- Job: carry a lock nut's clamping force to the inner ring of a roller bearing on a pump shaft.
- Datum: the outer face of that inner ring, which is 40 mm in bore and about 50 mm outside.
- Shaft: 40 k6, then an M40 x 1.5 thread from 33 to 54.5 mm.
- Beyond the part come, on one of the two shafts, an oil-throwing disc 176 mm across and 3 mm thick, and on both a nut 14 mm wide. All must sit on the shaft.
- Fixed screw heads stand round the shaft, inside the disc's radius, and reach out to 30.5 mm. The disc must clear them.
- The shaft and all that it carries turn at 2,930 rpm in splashed oil up to 90 °C.
- Quantity: 800 a year.

Length is the real decision. The disc must run clear of screw heads that end at 30.5 mm, and disc and nut together need 17 mm before the thread ends at 54.5 mm. That allows anything up to 37.5 mm. I choose 34 mm: the disc clears the heads by 3.5 mm, and the nut's seat lies at least 1 mm past the start of the thread.

The bore is 40.1 mm, free to slide over the journal. The outside is 50 mm, so the ring bears on the bearing's inner ring and stays clear of its rollers.

It is turned from C45 tube, with 0.5 mm chamfers. Both ends are then ground parallel, because a wedge-shaped spacer under a tight nut would bend the shaft and make the disc wobble.

The part in build123d (millimetres):

```python
"""Inner spacer."""

from functools import cache
from build123d import *

LEAD_IN = 1
SLIP = 0.05  # clearance on a diameter
JOURNAL = 40
SLEEVE_OD = 50
INNER_SPACER_L = 34
INNER_SPACER = (JOURNAL + 2 * SLIP, SLEEVE_OD, INNER_SPACER_L)
BASE = (Align.CENTER, Align.CENTER, Align.MIN)


@cache
def ring(bore, outside, length, edge=0):
    with BuildPart() as part:
        Cylinder(outside / 2, length, align=BASE)
        Cylinder(bore / 2, length, align=BASE, mode=Mode.SUBTRACT)
        if edge:
            chamfer(part.edges().filter_by(GeomType.CIRCLE), edge)
    return part.part


result = ring(*INNER_SPACER, LEAD_IN / 2)
```
